This housing closes the front of a robot's elbow and carries the drive that rolls the forearm. Datum: the elbow's front face and the forearm's axis.

- Elbow: M8 threads at ±55 across, 55 above and 81 below the axis; two 6 mm dowels at ±57, 55 below.
- Motor, on the elbow side, axis 45 below: 60 mm square flange, 50 mm pilot, four M5 on 70. Its 32 mm pinion and screw reach 38 ahead.
- Reducer: flange seat 66 ahead; 90 mm body, 27 long behind the flange; twelve M4 on 102. Its 62 mm gear turns at 20 to 31 ahead.
- A 30 mm cable liner with a 32.6 x 2.3 collar is pressed in on the axis, from the elbow side.
- Loads: 98 N m of roll; about 200 N m of bending from the forearm at 1 g.
- Greased through plugs, and tight. Every kilogram here loads the shoulder.
- 400 a year.

The case joins three bores on two axes and holds grease, at a volume too low for a die-casting tool. It is sand-cast in A356 for low mass, then milled.

- **Flange:** 136 x 162 x 18 mm, wide enough for the four M8 screws. 200 N m over 136 mm is about 1.5 kN, little for them.
- **Barrel:** about 128 mm across, to back the reducer's 115 mm flange. Its 90 mm bore is 28 mm deep, 1 mm more than the body needs.
- **Rear wall:** 16 mm thick between motor face and gear room. The motor's M5 threads are blind and end short of the grease.
- **Pinion hood:** 60 mm wide, round a 36 mm room that clears the 32 mm pinion by 2 mm.
- **Liner seat:** 30 H7 with a recess for the collar. The recess reaches under the motor's flange, which keeps the liner in.
- **Seals and grease:** O-ring glands at both pilots. Two M10 x 1 ports, one on top and one under the hood, let old grease out as new goes in.
- **Dowel holes:** 6.1 mm; they only locate.

CAD program (CadQuery, mm):

```python
"""J4 gear case: J4 is the joint that rolls the forearm. The origin is on the forearm's axis, 104 behind the elbow's front face; y points ahead along the axis, and z up."""

import math
import cadquery as cq

DRAFT = 1.5
STOCK = 3  # on cast faces that are machined
LEAD_IN = 0.5
PITCH = {3: 0.5, 4: 0.7, 5: 0.8, 6: 1, 8: 1.25, 10: 1.5, 12: 1.75, 16: 2}
CLEARANCE = {3: 3.4, 4: 4.5, 5: 5.5, 6: 6.6, 8: 9, 10: 11, 12: 14, 16: 18}
COUNTERBORE = {3: 6, 4: 8, 5: 10, 6: 11, 8: 15, 10: 18}
DRILL_POINT = 140


def radial(r, angle, level, centre=(0, 0)):
    """A place on a round face about the y axis, whose z looks outward."""
    a, b = math.cos(math.radians(angle)), math.sin(math.radians(angle))
    return cq.Workplane(cq.Plane((centre[0] + r * a, level, centre[1] + r * b), (0, 1, 0), (a, 0, b)))


def spun(profile, centre=(0, 0)):
    """A round body along y from its half section: points (radius, level)."""
    plane = cq.Plane((centre[0], 0, centre[1]), (0, 0, -1), (1, 0, 0))
    return cq.Workplane(plane).polyline(profile).close().revolve(360, (0, 0), (0, 1))


def holes(places, d, depth, drill_d, drill_depth, tip=DRILL_POINT):
    """Drilled holes, finished to d for their depth. They run down from each of the places."""
    point = drill_d / 2 / math.tan(math.radians(tip / 2))
    section = [
        (0, 0),
        (d / 2, 0),
        (d / 2, -depth),
        (drill_d / 2, -depth),
        (drill_d / 2, -drill_depth),
        (0, -drill_depth - point),
    ]
    hole = cq.Workplane("XZ").polyline(section).close().revolve(360, (0, 0), (0, 1)).val()
    return places.eachpoint(lambda at: hole.moved(at), True)


def tapped(places, d, depth, pitch, tip=DRILL_POINT):
    return holes(places, d, depth, round(d - pitch, 1), depth + 2 * pitch, tip)


def reamed(places, d, depth, tip=DRILL_POINT):
    return holes(places, d, depth, d - 0.2, depth + 0.5, tip)


def gauge_hole(place, depth=5):
    """Each joint has one on both its links. At the joint's zero they lie in one plane, where a fork with two 4 mm pins drops in.."""
    return reamed(place, 4, depth, 118)


def grease_port(place, wall):
    """M10 x 1. Each gear room has two: grease is pumped in at one with the other open."""
    return tapped(place, 10, wall + 2.2, 1, 118)


# AC servo motor 60 frame, 200 W
J4_MOTOR_PILOT, J4_MOTOR_PCD, J4_MOTOR_SCREW = 50, 70, 5

# harmonic gearbox with output bearing and 29 mm cable bore, 50 to 1, 39 N m
J4_REDUCER_BODY, J4_REDUCER_LENGTH, J4_REDUCER_FLANGE = 90, 48, 21
J4_REDUCER_SCREWS = (102, 12, 4)  # bolt circle, count, thread

ORING_ROOM = (4, 1.15)
DOWEL_PLAY = 0.1  # a dowel that only locates is tight in one piece, and slips into a hole so much wider in the other

ELBOW_FRONT = 104
CASE_HALF, CASE_TOP, CASE_BOTTOM, CASE_CORNER = 68, 68, -94, 14  # the J4 flange, from the forearm's axis
CASE_SCREWS = [(s * 55, z) for s in (1, -1) for z in (55, -81)]
CASE_DOWELS = [(s * 57, -55) for s in (1, -1)]
CASE_FLANGE_Y, CASE_FRONT, CASE_R = ELBOW_FRONT + 18, 170, 64
J4_MODULE, J4_TEETH = 1, (30, 60)
J4_MOTOR_AT = (0, -J4_MODULE * sum(J4_TEETH) / 2)
J4_ROOM_Y = 120
LINER_D = 30
PINION_HOOD_D, PINION_ROOM_D, J4_PORT_Y = 60, 36, 133
J4_PORTS = [
    radial(CASE_R + 1.2, 90, J4_PORT_Y),
    radial(PINION_HOOD_D / 2 - 1.3, -90, J4_PORT_Y, J4_MOTOR_AT),
]  # for the grease
LINER_COLLAR = (33, 2.5)  # its recess reaches under the motor's flange, which keeps the liner in


def gear_case_casting():
    rear, front, bore = ELBOW_FRONT - STOCK, CASE_FRONT + STOCK, J4_REDUCER_BODY / 2 - STOCK
    outline = cq.Sketch().rect(CASE_TOP - CASE_BOTTOM, 2 * CASE_HALF).vertices().fillet(CASE_CORNER)
    flange = (
        cq.Workplane("ZX", origin=(0, rear, (CASE_TOP + CASE_BOTTOM) / 2))
        .placeSketch(outline)
        .extrude(CASE_FLANGE_Y - rear, taper=DRAFT)
        .faces(">Y")
        .edges()
        .fillet(2)
    )
    barrel = spun([(0, rear + 1), (CASE_R + 1.5, rear + 1), (CASE_R - 0.5, front), (0, front)])
    hood_top = -20
    hood = (
        cq.Workplane("ZX", origin=(0, rear + 1, (J4_MOTOR_AT[1] + hood_top) / 2))
        .slot2D(hood_top - J4_MOTOR_AT[1] + PINION_HOOD_D, PINION_HOOD_D)
        .extrude(150 - (rear + 1), taper=3)
        .faces(">Y")
        .edges()
        .fillet(6)
    )
    room = (
        spun([(0, J4_ROOM_Y), (35, J4_ROOM_Y), (bore - 1, 142), (bore, front), (0, front)])
        .faces("<Y")
        .edges()
        .fillet(2)
    )
    return flange.union(barrel).union(hood).cut(room)


case = gear_case_casting()
elbow_face = cq.Workplane("XZ", origin=(0, ELBOW_FRONT, 0))
reducer_face = cq.Workplane("ZX", origin=(0, CASE_FRONT, 0))

# Elbow face
case = case.cut(elbow_face.rect(200, 200).extrude(STOCK))

# Motor O-ring gland, motor pilot and pinion room
r, gland = J4_MOTOR_PILOT / 2, ELBOW_FRONT + ORING_ROOM[1]
case = case.cut(
    spun(
        [
            (0, ELBOW_FRONT),
            (r + ORING_ROOM[0] / 2, ELBOW_FRONT),
            (r + ORING_ROOM[0] / 2, gland),
            (r + LEAD_IN, gland),
            (r, gland + LEAD_IN),
            (r, ELBOW_FRONT + 4),
            (PINION_ROOM_D / 2, ELBOW_FRONT + 4),
            (PINION_ROOM_D / 2, 142.5),
            (0, 142.5),
        ],
        J4_MOTOR_AT,
    )
)

# Liner collar and liner seat
r, collar = LINER_D / 2, ELBOW_FRONT + LINER_COLLAR[1]
case = case.cut(
    spun(
        [
            (0, ELBOW_FRONT),
            (LINER_COLLAR[0] / 2, ELBOW_FRONT),
            (LINER_COLLAR[0] / 2, collar),
            (r + LEAD_IN, collar),
            (r, collar + LEAD_IN),
            (r, J4_ROOM_Y + 4),
            (0, J4_ROOM_Y + 4),
        ]
    )
)

# Motor threads
motor_holes = cq.Workplane("XZ", origin=(J4_MOTOR_AT[0], ELBOW_FRONT, J4_MOTOR_AT[1])).polarArray(
    J4_MOTOR_PCD / 2, 45, 360, 4
)
case = case.cut(tapped(motor_holes, J4_MOTOR_SCREW, 11, PITCH[J4_MOTOR_SCREW]))

# Flange screws
case = case.cut(
    elbow_face.pushPoints(CASE_SCREWS).circle(CLEARANCE[8] / 2).extrude(-(CASE_FLANGE_Y - ELBOW_FRONT))
)

# Dowel holes
case = case.cut(reamed(elbow_face.pushPoints(CASE_DOWELS), 6 + DOWEL_PLAY, 9))

# Reducer face
case = case.cut(reducer_face.rect(2 * (CASE_R + 3), 2 * (CASE_R + 3)).extrude(STOCK))

# Reducer O-ring gland and reducer pilot
r, gland = J4_REDUCER_BODY / 2, CASE_FRONT - ORING_ROOM[1]
floor = CASE_FRONT - (J4_REDUCER_LENGTH - J4_REDUCER_FLANGE + 1)
case = case.cut(
    spun(
        [
            (0, CASE_FRONT),
            (r + ORING_ROOM[0] / 2, CASE_FRONT),
            (r + ORING_ROOM[0] / 2, gland),
            (r + LEAD_IN, gland),
            (r, gland - LEAD_IN),
            (r, floor),
            (0, floor),
        ]
    )
)

# Reducer threads
pcd, count, thread = J4_REDUCER_SCREWS
reducer_holes = reducer_face.polarArray(pcd / 2, 180 / count, 360, count)
case = case.cut(tapped(reducer_holes, thread, 13, PITCH[thread]))

# Flange screw heads
case = case.cut(
    cq.Workplane("XZ", origin=(0, CASE_FLANGE_Y - 4, 0))
    .pushPoints(CASE_SCREWS)
    .circle(COUNTERBORE[8] / 2)
    .extrude(-5)
)

# Grease inlet and outlet
case = case.cut(grease_port(J4_PORTS[0], 27))
case = case.cut(grease_port(J4_PORTS[1], (PINION_HOOD_D - PINION_ROOM_D) / 2))

case = case.cut(gauge_hole(radial(CASE_R, 180, CASE_FRONT - 10)))

result = case
```
